The front casters of a robotic mower swivel freely and must also drop 15 mm when the machine is lifted, which a sensor detects. Heights count from the top of the caster's fork, a 2.66 mm sheet with a 6.2 mm hole: two plain bushes of 10 mm bore lie from 4 to 16 and from 29 to 41 mm, a cap's inner roof is at 64, and a Hall switch above it at 66.2 must see a 6 x 3 mm magnet carried by the swivel's pin. A knock of 210 N can hit the wheel's axle 52 mm below the fork's top, grit and water get in from below, and 4,000 pins are needed yearly.

The pin has to slide as easily as it turns, so it is a plain 9.75 mm journal in the 10 mm bushes, loose enough for some grit. Stainless 303 doesn't rust there and turns freely.

The knock bends it most at the lower bush's middle: 210 N x 62 mm = 13 N m, or about 143 MPa in the journal. A 15.5 mm collar, 4 high, rests under the lower bush and carries the mower. It also gives the fork a broad seat, against which an M6 thread clamps it. Two flats, 13 mm apart, hold the pin while the nut is tightened.

A clip groove begins 56 mm up. The clip lands on the upper bush after exactly 15 mm of drop. The top ends at 61, 3 mm below the cap, with a pocket for the magnet. Journal, groove and pocket are turned in one holding.

The part in FreeCAD (millimetres):

```python
"""Caster pin, upright. Here z counts from the ground; the fork's top is at FORK_Z."""

import FreeCAD as App
import Part
from FreeCAD import Vector

SIDES = (1, -1)  # the two flats, along y
MAGNET = (6, 3)
FORK_Z = 96
PIN_D, PIN_COLLAR, PIN_FLATS, PIN_TOP, PIN_THREAD, DROP = 9.75, (15.5, 4), 13, 157, (6, 10.5), 15
BUSH_FLANGE = 2
BUSH_Z = 135
CLIP_Z = BUSH_Z + BUSH_FLANGE + DROP


def turned(profile):
    """A solid of revolution about z from (diameter, z) corners."""
    points = [Vector(d / 2, 0, z) for d, z in profile]
    face = Part.Face(Part.makePolygon(points + points[:1]))
    return face.revolve(Vector(0, 0, 0), Vector(0, 0, 1), 360)


def sleeve(bore, d, length, z=0):
    return turned([(bore, z), (d, z), (d, z + length), (bore, z + length)])


PIN_END = FORK_Z - PIN_THREAD[1]
PIN_LOWER = [(PIN_THREAD[0] - 1.4, PIN_END), (PIN_THREAD[0], PIN_END + 0.7), (PIN_THREAD[0], FORK_Z), (PIN_COLLAR[0], FORK_Z)]
PIN_UPPER = [(PIN_D - 1, PIN_TOP), (PIN_D, PIN_TOP - 0.5), (PIN_D, FORK_Z + PIN_COLLAR[1]), (PIN_COLLAR[0], FORK_Z + PIN_COLLAR[1])]
PIN_GROOVE = (8, CLIP_Z, 1.1)  # DIN 6799 8

p = turned([(0, PIN_END), *PIN_LOWER, *PIN_UPPER[::-1], (MAGNET[0] + 0.1, PIN_TOP), (MAGNET[0] + 0.1, PIN_TOP - MAGNET[1]), (0, PIN_TOP - MAGNET[1])])
p = p.cut(sleeve(PIN_GROOVE[0], PIN_D + 1, PIN_GROOVE[2], PIN_GROOVE[1]))
for s in SIDES:  # flats for a spanner
    corner = Vector(-PIN_COLLAR[0] / 2, s * (PIN_FLATS / 2 + 2) - 2, FORK_Z)
    p = p.cut(Part.makeBox(PIN_COLLAR[0], 4, PIN_COLLAR[1], corner))

result = p
Part.show(result)
```
